This is a short lengthwise member in the engine bay of a carrier's deck frame. It holds up the inner edge of a 4 mm floor plate that carries the fuel tank and radiator. One per machine, 60 a year.

Take the rear cross tube's front face as zero. The front cross tube's rear face is at 525 mm. Both tubes are 50 high, and the plate lies flush on their tops. The member runs 425 mm from the machine's centre line. The plate starts at 366 and runs outward. Two M8 nuts sit under the plate at 125 and 420 from zero, 466 from the centre line; keep 12 mm clear round their axes. A cross member 50 wide runs beneath, centred at 375 from zero, its top level with the tubes' undersides.

Tank, fuel and radiator weigh about 70 kg. Allow for jolts of 3 g, all of it at mid-length. Expect spray and diesel drips.

A tube as high as its two neighbours is the simplest answer: its top lies in their plane, the plate rests on all three, and its underside just meets the cross member. I use 50 × 50 × 3 hollow section in S235, sawn square to 525 mm so that it drops between the cross tubes and is welded at both ends.

The load is 70 kg × 9.81 × 3 = 2.1 kN. At mid-length, with no help from the cross member, it gives 2.1 × 525 / 4 = 276 N m. Over 8 cm³ that is 35 MPa, so mild steel is ample and a stronger grade would gain nothing.

The width of 50 puts the outer face at 450 from the centre line. That is 16 mm from the axes of the M8 nuts, enough for a socket. No holes are needed, because the plate is welded on.

The part in FreeCAD (millimetres):

```python
"""Stringer.

x runs forward and z up. The origin is the middle of the tube: 262.5 ahead of the rear cross tube's front face, and 25 below the floor plate.
"""

import FreeCAD as App
import Part
from FreeCAD import Vector

DECK_TUBE = (50, 50, 3)
CORNER = 1.5  # outer corner radius, in walls
DECK_L = 3000
END_X = (DECK_L - DECK_TUBE[0]) / 2
BAY_JOIST_X = 900


def rounded_bar(w, h, r, length):
    """A bar along x, centred on the origin, with its long edges rounded."""
    bar = Part.makeBox(length, w, h, Vector(-length / 2, -w / 2, -h / 2))
    long_edges = [e for e in bar.Edges if e.BoundBox.XLength > length / 2]
    return bar.makeFillet(r, long_edges)


def hollow_section(section, length):
    """A sawn tube along x."""
    w, h, wall = section
    outer = rounded_bar(w, h, CORNER * wall, length)
    inner = rounded_bar(w - 2 * wall, h - 2 * wall, (CORNER - 1) * wall, length)
    return outer.cut(inner)


STRINGER = (DECK_TUBE, END_X - BAY_JOIST_X - DECK_TUBE[0])

result = hollow_section(*STRINGER)
Part.show(result)
```
